A test rover's antenna mast passes down through the deck and stands in a foot on the floor frame. This part steadies it just under the deck. Two a year.

Datum: the mast's axis, x forward.
- The mast is 12.7 mm across. It is lowered in from above and must come out again.
- The frame's front rail offers an upright inner face at x = 11.3 mm, 22 mm high, under a horizontal flange.
- The rail has two 4.5 mm holes, 13 mm to each side of the axis, reached from outside the body.
- The foot carries the mast's weight. A 50 N pull at the mast's top puts 181 N on this part, from any side.
- The mast must not rattle or turn.
- There is open room behind the mast, and a driver can reach in from there.

Only sideways force arrives here, so a plain bored block is enough. I mill it from 6061, 20 mm high to fit the rail's 22 mm face, and 38 mm wide to take both screws.

The bore is 12.8 mm, which lets the mast slide down by hand. Over 20 mm of height, 181 N presses on it with only 0.7 MPa (181 / (12.7 × 20)). A split clamp would grip harder, but nothing here asks for that. One M4 set screw from behind takes up the 0.1 mm of play and stops the mast turning.

The front face is flat and sits on the rail. Its two M4 threads are blind and 9 mm deep, and lie outside the bore, so the screws go in from outside the body and never meet the mast. The bore leaves 4.9 mm of metal in front and 5.6 mm behind, enough thread for the set screw.

The model, in build123d:

```python
"""Mast clamp."""

from collections import namedtuple
from build123d import *

Holes = namedtuple("Holes", "kind d depth spots along", defaults=[(0, 0, -1)])  # kind: drill, flat, sink, tap, ream, blind tap, blind ream
PITCH = {3: 0.5, 4: 0.7, 5: 0.8, 6: 1.0, 10: 1.0}  # M10 is fine
SINK = {3.2: 6.2, 4.5: 9.2}  # across the countersink of each clearance hole: for a 3 mm wood screw, and for ISO 10642 M4


def both(*values):
    return [s * v for v in values for s in (-1, 1)]


angle_t = 3.175
frame_l = 817
mast_x = 394
mast_d = 12.7
clamp_w, clamp_h, clamp_back, clamp_screws = 38, 20, -12, both(13)
clamp_face = frame_l / 2 - angle_t - mast_x
clamp_bore = Holes("drill", mast_d + 0.1, clamp_h, [(0, 0, clamp_h / 2)])
clamp_threads, clamp_set_screw = Holes("blind tap", 4, 9, [(clamp_face, y, 0) for y in clamp_screws], (-1, 0, 0)), Holes("tap", 4, 6, [(clamp_back, 0, 0)], (1, 0, 0))


def outline(corners):
    """A polygon; a corner's third number is its radius."""
    with BuildSketch() as sketch:
        with BuildLine():
            Polyline(*[c[:2] for c in corners], close=True)
        make_face()
        for x, y, *radius in corners:
            if radius:
                fillet(sketch.vertices().sort_by_distance((x, y, 0))[0], radius[0])
    return sketch.sketch


def core_of(holes):
    """Diameter and full depth of the drill under a blind thread or a blind reamed hole."""
    if "tap" in holes.kind:
        return holes.d - PITCH[holes.d], holes.depth + 2 * PITCH[holes.d]
    return round(holes.d - 0.2, 1), holes.depth + 1


def drill(*tables):
    for holes in tables:
        r, wall = holes.d / 2, [(holes.d / 2, 0)]
        if holes.kind == "sink":
            wall = [(SINK[holes.d] / 2, 0), (r, r - SINK[holes.d] / 2)]
        wall.append((r, -holes.depth))
        if "blind" in holes.kind:
            d, depth = core_of(holes)
            wall += [(d / 2, -holes.depth), (d / 2, -depth), (0, -depth - 0.3 * d)]
        else:
            wall.append((0, -holes.depth))
        for spot in holes.spots:
            revolve(Plane(spot, z_dir=-Vector(holes.along)).location * (Plane.XZ * outline([(0, 0), *wall])), Axis(spot, holes.along), mode=Mode.SUBTRACT)


def rectangle(l, w, x=0, y=0, r=None):
    return outline([(x + a * l / 2, y + b * w / 2, *([r] if r else [])) for a, b in ((-1, -1), (1, -1), (1, 1), (-1, 1))])


def clamp_outline():
    return rectangle(clamp_face - clamp_back, clamp_w, (clamp_face + clamp_back) / 2, 0, 2)


with BuildPart() as clamp:
    extrude(clamp_outline(), clamp_h / 2, both=True)
    drill(clamp_bore, clamp_threads, clamp_set_screw)

result = clamp.part
```
